At the rear of a milling spindle, two bearings of 35 by 62 by 14 lie from 318 to 346 above the tool's seating face and must slide as the shaft warms, pushed by a wave spring 62 across and 2 high on top of them. Their carrier sits on an aluminium body that ends at 332, with a 100 bore and M5 threads at radius 56 (0, 90, 180 and 255° round), and bears at 367 an air cylinder 92 across, on four M5 screws on an 80 circle at 45°, which lifts with 6.4 kN at each tool change. Three M5 x 0.5 sensors look inward at rings 45 across, at 268, 283 and 298° and heights 351, 356.5 and 362.5, and the wires for them and for a fan above come up from below; 200 a year.

The bearings must slide and yet hold the shaft on its axis, so their bore has to keep its fit as things warm up. Aluminium would outgrow the steel rings by some 0.04 in 50 K and leave them loose, so the carrier is C45, like them in expansion. It is turned, and the bore is ground in line with the spigot to 62.012, a sliding fit.

The bore ends in a shoulder at 348, which leaves exactly the spring's 2 mm. Above it the way is 54 wide, and the 45 rings turn freely there.

Outside, a spigot of 99.98 centres it in the body and a flange of 122 by 10 takes the screws. The barrel above is 90 across. Its 18 wall has room for the cylinder's threads, 14 deep; each screw carries 1.6 kN. The sensors' threads go through the same wall, so that each can be set to its gap from outside. A slanting 7 hole lets the wires for the sensors and the fan through.

CAD program (build123d, mm):

```python
"""Rear shield."""

import math
from collections import namedtuple
from build123d import *

Holes = namedtuple("Holes", "face spots d depth tapped sink reamed fine", defaults=(False, None, False, None))  # sink: counterbore (d, depth); fine: the pitch of a fine thread
Seat = namedtuple("Seat", "face d depth cored fit over", defaults=(0, 0, False, 6))  # a round face or bore; over: cleared above the face
Turned = namedtuple("Turned", "outside bore holes keyseats grooves threads", defaults=((), (), (), (), ()))  # outlines: (d, z), z rising
Bearing = namedtuple("Bearing", "bore outside width")


def ring(circle, count, first=0.0):
    """Evenly spaced spots on a bolt circle."""
    return [polar(circle / 2, first + 360 * k / count) for k in range(count)]


def polar(radius, angle):
    return radius * math.cos(math.radians(angle)), radius * math.sin(math.radians(angle))


def steps(z, *sections):
    """The outline of a stepped shaft or bore from z on; each section is (diameter, the z at which it ends)."""
    starts = [z, *(end for _, end in sections)]
    return [point for start, (d, end) in zip(starts, sections) for point in ((d, start), (d, end))]


def facing(way, x=0.0, y=0.0, z=0.0):
    """The face through a point that looks along "+X", "-Z" and so on. Its first axis is Y on an X face, else X."""
    normal = Vector(*(float(way[0] + "1") * (axis == way[1]) for axis in "XYZ"))
    return Plane((x, y, z), x_dir=(0, 1, 0) if way[1] == "X" else (1, 0, 0), z_dir=normal)


def radial(radius, angle, z, rise=0.0):
    """The face on a round about Z that looks outward, and upward by the angle rise."""
    level, up = polar(1, rise)
    return Plane((*polar(radius, angle), z), x_dir=(*polar(1, angle + 90), 0), z_dir=(*polar(level, angle), up))


CENTRE = [(0, 0)]
LEAD_IN = 0.5
SPIGOT_PLAY = 0.02
KEY_WIDTH = 5
KEY_LENGTH = 16
KEY_SUNK = 2.8
BODY_TOP = 332
STATOR = (100, 64, 150, 290)  # outside, bore, from z, to z
SHIELD_SPOTS = [polar(56, a) for a in (0, 90, 180, 255)]
REAR_BEARING = Bearing(35, 62, 14)
UNCLAMP_STROKE = 6.5
RELEASE_SPOTS = ring(80, 4, 45)
RELEASE_FOOT = 367
RELEASE_STROKE = 9
PISTON_TIP = 1.5  # over the cylinder's foot, at rest
DRAWBAR_TOP = RELEASE_FOOT + PISTON_TIP - RELEASE_STROKE + UNCLAMP_STROKE
RING_SEAT, RING_RIM = (16, DRAWBAR_TOP - 4), 2  # d and z of the drawbar's seat for the switching ring
SHIELD_R = 45
SENSOR_SIZE = (5, 0.5, 28)
SENSOR_FACES = {net: radial(SHIELD_R, angle, z) for net, angle, z in (("CLAMPED", 298, RING_SEAT[1] + 0.5), ("OPEN", 283, RING_SEAT[1] + RING_RIM / 2 - UNCLAMP_STROKE), ("SPEED", 268, 351))}
SENSOR_THREADS = [Holes(face, CENTRE, SENSOR_SIZE[0], 18.5, True, fine=SENSOR_SIZE[1]) for face in SENSOR_FACES.values()]
WIRE_WAY = Holes(radial(51, 320, BODY_TOP + 10, 62).offset(3), CENTRE, 7, 31)  # potted with silicone once the wires are through
REAR_FLOAT = 0.012  # the rear bearings slide in their ground bore as the body warms
REAR_SHIELD = Turned(steps(320, (STATOR[0] - SPIGOT_PLAY, BODY_TOP), (122, BODY_TOP + 10), (2 * SHIELD_R, RELEASE_FOOT)), steps(320, (REAR_BEARING.outside + REAR_FLOAT, 348), (54, RELEASE_FOOT)), [Holes(facing("+Z", z=BODY_TOP + 10), SHIELD_SPOTS, 5.5, 10), Holes(facing("+Z", z=RELEASE_FOOT), RELEASE_SPOTS, 5, 14, True), WIRE_WAY, *SENSOR_THREADS])


def outline(points, plane=Plane.XY, corner=0.0):
    """A sketch of a polygon, with rounded corners if wanted."""
    area = sum(a[0] * b[1] - a[1] * b[0] for a, b in zip(points, [*points[1:], points[0]]))
    with BuildSketch(plane) as sketch:
        Polygon(*(points if area > 0 else points[::-1]), align=None)
        if corner:
            fillet(sketch.vertices(), corner)
    return sketch.sketch


def revolved(section, face=Plane.XY):
    """A section (r, height) turned about the normal of a face."""
    return Solid.revolve(Face(Wire.make_polygon([face.from_local_coords((r, 0, height)) for r, height in section])), 360, Axis(face.origin, face.z_dir))


PITCH = {2.5: 0.45, 3: 0.5, 4: 0.7, 5: 0.8, 6: 1, 8: 1.25, 10: 1.5, 12: 1.75, 14: 1.5, 16: 2, 18: 1.5, 20: 2.5, 25: 1.5}


def thread_pitch(holes):
    return holes.fine or PITCH[holes.d]


def tap_drill(holes):
    return round(holes.d - thread_pitch(holes) + 0.01 * (holes.d == 8) - 0.01 * (holes.d == 12), 1)


def hole_section(holes):
    """A drilled, counterbored or tapped hole; a tap's hole goes three pitches deeper than its thread."""
    core = [(tap_drill(holes), -holes.depth)] if holes.tapped else []
    upper = [(holes.d, -holes.sink[1]), (holes.sink[0], 1)] if holes.sink else [(holes.d, 1)]
    return steps(-holes.depth - (3 * thread_pitch(holes) if holes.tapped else 0), *core, *upper)


def seat_section(seat):
    """A milled face or bore; a bore that fits has a lead-in."""
    mouth = [(seat.d, -LEAD_IN), (seat.d + 2 * LEAD_IN, 0)] if seat.fit else []
    return [(seat.d, -seat.depth), *mouth, (seat.d + 2 * LEAD_IN * seat.fit, seat.over + 0.01)]


def machine(*features):
    """Cuts seats and holes from the part that is being built."""
    tools = []
    for feature in features:
        points, spots = (seat_section(feature), CENTRE) if isinstance(feature, Seat) else (hole_section(feature), feature.spots)
        half = [(0, points[0][1]), *((d / 2, z) for d, z in points), (0, points[-1][1])]
        tools += [revolved(half, spot_face(feature.face, spot)) for spot in spots]
    if tools:
        add(tools, mode=Mode.SUBTRACT, clean=False)


def spot_face(face, spot):
    return Plane(face.from_local_coords(spot), face.x_dir, face.z_dir)


def broken(points, inside=False):
    """An outline (d, z) with a lead-in chamfer on each edge that stands out."""
    way = -1 if inside else 1
    padded = [(points[0][0] - way * 9, points[0][1]), *points, (points[-1][0] - way * 9, points[-1][1])]
    out = []
    for before, (d, z), after in zip(padded, padded[1:], padded[2:]):
        if before[1] == z and way * (d - before[0]) > 3 * LEAD_IN and after[0] == d:
            out += [(d - way * 2 * LEAD_IN, z), (d, z + LEAD_IN)]
        elif after[1] == z and way * (d - after[0]) > 3 * LEAD_IN and before[0] == d:
            out += [(d, z - LEAD_IN), (d - way * 2 * LEAD_IN, z)]
        else:
            out.append((d, z))
    return out


def turn(piece):
    """The revolve, grooves, keyseats and holes of a turned piece."""
    outside = broken(piece.outside)
    bore = broken(piece.bore, True) if piece.bore else [(0, outside[0][1]), (0, outside[-1][1])]
    revolve(outline([(d / 2, z) for d, z in [*outside, *bore[::-1]]], Plane.XZ), Axis.Z)
    for d, start, end in piece.grooves:
        crest = max(a[0] for a, b in zip(piece.outside, piece.outside[1:]) if a[1] < (start + end) / 2 < b[1])
        revolve(outline([(d / 2, start), (crest / 2 + 0.1, start), (crest / 2 + 0.1, end), (d / 2, end)], Plane.XZ), Axis.Z, mode=Mode.SUBTRACT)
    cut_keyseats(piece.keyseats)
    machine(*piece.holes)


def cut_keyseats(keyseats):
    for d, z in keyseats:
        with BuildSketch(facing("+X", d / 2 - KEY_SUNK, 0, z)) as slot:
            SlotOverall(KEY_LENGTH, KEY_WIDTH, rotation=90)
        extrude(slot.sketch, KEY_WIDTH, mode=Mode.SUBTRACT)


piece = REAR_SHIELD

with BuildPart() as part:
    turn(piece)

result = part.part
```
